A 360 g quadcopter stands on two of these, one on each side; this one is for the left. Datum: floor z = 0, centre plane x = 0, rotor centre y = 0, nose toward +y, left is -x.

Requirements:
- It meets a flat pad under the hull at z = 70.5, with corners at (-18.4, -11.7), (-26.3, -11.7), (-29.2, 10.1) and (-21.7, 10.1). Inboard of the pad the belly hangs 0.5 mm lower.
- The pad has a 1.6 mm pilot, 10.3 mm deep, at (-23.8, -0.3) for a 2 x 12 mm thread-forming screw.
- It also has two sockets at (-22.8, -7.5) and (-25.6, 6.3), 8.3 mm deep, 3.3 x 5.3 mm at the mouth and 3.1 x 5.1 mm at the top, long side along y.
- Ground contact at least 40 mm from the centre plane, reaching y = -25 and y = 45.
- The camera needs everything within 17 mm of the centre plane.
- Hard landing on this side alone: 28 N upward, with 14 N sideways when drifting.
- The owner replaces it with a screwdriver.
- Grass and tarmac, 0 to 40 °C. 30,000 a year.

Glass-filled nylon, injection moulded, gives a thin strut the stiffness and toughness for landings. One screw holds the skid, and two tongues 8 mm long fill the sockets, so the screw doesn't have to stop it turning. The screw head sits in a 4.1 mm well under 2.3 mm of material.

The strut curves outward and forward to a runner about 90 mm long. Only two feet, 5.3 mm wide, touch the ground. The runner is cored from outside to a 2 mm web, to avoid a thick section that would sink.

Sideways load is the weak case. At the root, 28 N upward acts on 23 mm, 0.65 N m, but 14 N at the floor acts on 70.5 mm, 0.99 N m. When the aircraft drifts toward its other side, the two add up to 1.64 N m. The strut has two windows through it, and is weakest beside the upper one. At 3.6 mm thick there, it would take an estimated 10 N sideways with reserve and miss the drifting landing by 4 N, so it is 4.2 mm thick. Going from 10 to 14 N sideways brings the bending there from 0.78 to 1.0 N m, 27% more, and the added thickness gives 36% more strength, (4.2 / 3.6)². By this estimate the strut takes the 14 N with no less reserve. The skid is still meant to fail before the hull, and comes off with one screw. Both loads still need a test.

The part in build123d (millimetres):

```python
"""Left skid."""

import functools
import math
from build123d import *

SEAM = 95  # above the floor
DRAFT = 0.6
PIN_DRAFT = 0.8
SHUT_DRAFT = 3
CLEAR_2 = 2.3
WELL_D = 4.1
SKID_SCREW = (23.8, -0.3)  # x, y
PAD_Z = -24.5
SKID_TOP = SEAM + PAD_Z
SKID_TONGUES = [(22.8, -7.5), (25.6, 6.3)]
SKID_TONGUE = (3, 5, 8)
SKID_TONGUE_CORNER = 0.8
ROOT_END, ROOT_FLAT, ROOT_SEAT = [(18.9, -11.4), (22.6, 9.6)], 28, 68.2
BAR_X, BAR_WIDTH, FOOT_WIDTH, BAR_LOW, BAR_TOP = 44.5, 4.6, 5.3, 2.6, 9
BAR_REAR, BAR_FRONT, REAR_FOOT, FRONT_FOOT = -33.1, 55.8, -19.6, 48.4
BAR_CORES = [(-31.2, -20.6, 2, 7.4), (-19.2, -4.5, 4.1, 7.4), (-3, 11, 4.1, 7.4), (12.5, 27, 4.1, 7.4), (28.5, 47.8, 4.1, 7.4), (49.2, 53.6, 2.4, 7.4)]  # y from, to; z from, to
STRUT_INNER = [(17, 66.7), (24, 66.2), (29, 64.1), (34, 58.6), (40, 42), (BAR_X, BAR_TOP)]  # x, z
STRUT_WEB = [(17, 68.2), (24, 67.8), (29.8, 65.6), (35.4, 59.3), (41.6, 42.4), (46.1, BAR_TOP)]
STRUT_OUTER = [(ROOT_FLAT, SKID_TOP), (33.3, 67.3), (38, 60.6), (44.3, 43.3), (48.7, BAR_TOP)]  # leaves 4.2 mm beside the upper window
STRUT_REAR = [(-11, 68.6), (-4.7, 60.5), (3.1, 41), (13.3, 7)]  # y, z
STRUT_FRONT = [(10, 66.5), (15.4, 54), (21.5, 32), (26.4, 7)]
STRUT_WINDOWS = [[(-1.1, 59.3), (7, 62.6), (11.8, 53.5), (12.4, 47), (7, 38.4)], [(8.7, 32.6), (15.2, 40.4), (20.8, 11.5), (14.6, 11.5)]]
STRUT_RIM, POCKET_LOW, POCKET_RIB = 1.6, 63.8, -2.6
SLOPE, PIN_SLOPE, SHUT_SLOPE = (math.tan(math.radians(angle)) for angle in (DRAFT, PIN_DRAFT, SHUT_DRAFT))


def rod(d, low, high, at=(0, 0)):
    return Solid.make_cylinder(d / 2, high - low, Plane((*at, low)))


def rib(x0, x1, y0, y1, root, tip, slope=SLOPE):
    """A wall of that plan at its tip, drafted toward its root."""
    e = slope * abs(tip - root)
    return Solid.make_loft([Wire.make_polygon([(x0 - g, y0 - g, z), (x1 + g, y0 - g, z), (x1 + g, y1 + g, z), (x0 - g, y1 + g, z)]) for g, z in ((e, root), (0, tip))], ruled=True)


def drafted(sketch, plane, depth, angle=DRAFT):
    """A sketch drawn out along the plane's normal, narrowing as it goes."""
    return [plane * Solid.extrude_taper(f if f.normal_at().Z > 0 else -f, (0, 0, depth), angle) for f in sketch.faces()]


def skid_tongue(at, grow, root, tip):
    """A tongue with round corners, which widens toward its root."""
    with BuildPart() as tongue:
        for z in (root, tip):
            e = grow + SLOPE * (tip - z)
            with BuildSketch(Plane((*at, z))):
                RectangleRounded(SKID_TONGUE[0] + 2 * e, SKID_TONGUE[1] + 2 * e, SKID_TONGUE_CORNER + e)
        loft(ruled=True)
    return tongue.solid()


def strut_side(curve):
    """All that lies inboard of one of the strut's curves."""
    with BuildPart() as side:
        with BuildSketch(Plane.XZ):
            with BuildLine():
                Spline(*curve)
                Polyline(curve[-1], (curve[-1][0], -30), (-10, -30), (-10, curve[0][1]), curve[0])
            make_face()
        extrude(amount=90, both=True)
    return side.part


def root_end():
    """All that lies inboard of the end of the strut's root."""
    (x0, y0), (x1, y1) = ROOT_END
    rate = (x1 - x0) / (y1 - y0)
    return Solid.extrude(Face(Wire.make_polygon([(-10, -20, 60), (x0 + rate * (-20 - y0), -20, 60), (x0 + rate * (16 - y0), 16, 60), (-10, 16, 60)])), (0, 0, 50))


def strut_outline(rim=0):
    rear, front = [(y + rim, z) for y, z in STRUT_REAR], [(y - rim, z) for y, z in STRUT_FRONT]
    with BuildSketch() as outline:
        Polygon(*[(rear[0][0], SKID_TOP + 2)], *rear, *reversed(front), (front[0][0], SKID_TOP + 2), align=None)
        fillet([v for v in outline.vertices() if 20 < v.Y < 60], 150)
        fillet([v for v in outline.vertices() if 60 < v.Y < 62], 24)
    return outline.sketch


def root_pockets():
    """Between the rims on the inner side of the root."""
    with BuildSketch() as pockets:
        add(strut_outline(STRUT_RIM))
        Rectangle(80, 2 * POCKET_LOW, mode=Mode.SUBTRACT)
        with Locations((POCKET_RIB, SKID_TOP)):
            Rectangle(1, 20, mode=Mode.SUBTRACT)
    return [p & strut_side(STRUT_WEB) for p in drafted(pockets.sketch, Plane.YZ.offset(STRUT_INNER[0][0] - 1), 20)]


@functools.cache
def make_right_skid():
    start = STRUT_INNER[0][0]
    with BuildSketch() as windows:
        for corners in STRUT_WINDOWS:
            Polygon(*reversed(corners), align=None)
        fillet(windows.vertices(), 1.2)
    with BuildSketch() as side:
        Polygon((BAR_REAR, BAR_TOP), (BAR_REAR, BAR_LOW), (BAR_FRONT - 2, BAR_LOW), (BAR_FRONT - 2, BAR_TOP), align=None)
    with BuildSketch() as feet:
        Polygon((BAR_REAR - 0.2, BAR_TOP + 0.3), (BAR_REAR - 0.2, 0), (REAR_FOOT, 0), (REAR_FOOT + 2.6, BAR_TOP + 0.3), align=None)
        Polygon((FRONT_FOOT - 2.6, BAR_TOP + 0.3), (FRONT_FOOT, 0), (BAR_FRONT - 2.5, 0), (BAR_FRONT + 0.6, 4), (BAR_FRONT + 0.6, BAR_TOP + 0.3), align=None)
        fillet(feet.vertices(), 0.8)
    with BuildPart() as skid:
        add(drafted(strut_outline(), Plane.YZ.offset(start), 34))
        add(strut_side(STRUT_OUTER), mode=Mode.INTERSECT)
        add(strut_side(STRUT_INNER), mode=Mode.SUBTRACT)
        add(root_end(), mode=Mode.SUBTRACT)
        add([w.mirror(Plane.YZ.offset(35)) for w in drafted(windows.sketch, Plane.YZ.offset(19), 26)], mode=Mode.SUBTRACT)
        add(root_pockets(), mode=Mode.SUBTRACT)
        add(drafted(side.sketch, Plane.YZ.offset(BAR_X), BAR_WIDTH, 1))
        add(drafted(feet.sketch, Plane.YZ.offset(BAR_X), FOOT_WIDTH))
        for y0, y1, z0, z1 in BAR_CORES:  # on the outer side of the runner
            add(Plane.YZ * rib(y0, y1, z0, z1, BAR_X + 6, BAR_X + 2), mode=Mode.SUBTRACT)
        add([skid_tongue(at, 0, SKID_TOP, SKID_TOP + SKID_TONGUE[2]) for at in SKID_TONGUES])
        chamfer(skid.edges().group_by(Axis.Z)[-1], 0.5)
        add([rod(CLEAR_2, 60, SKID_TOP + 1, SKID_SCREW), rod(WELL_D, 60, ROOT_SEAT, SKID_SCREW)], mode=Mode.SUBTRACT)
    return skid.part


with BuildPart() as skid:
    add(make_right_skid())
    mirror(about=Plane.YZ, mode=Mode.REPLACE)

result = skid.part
```
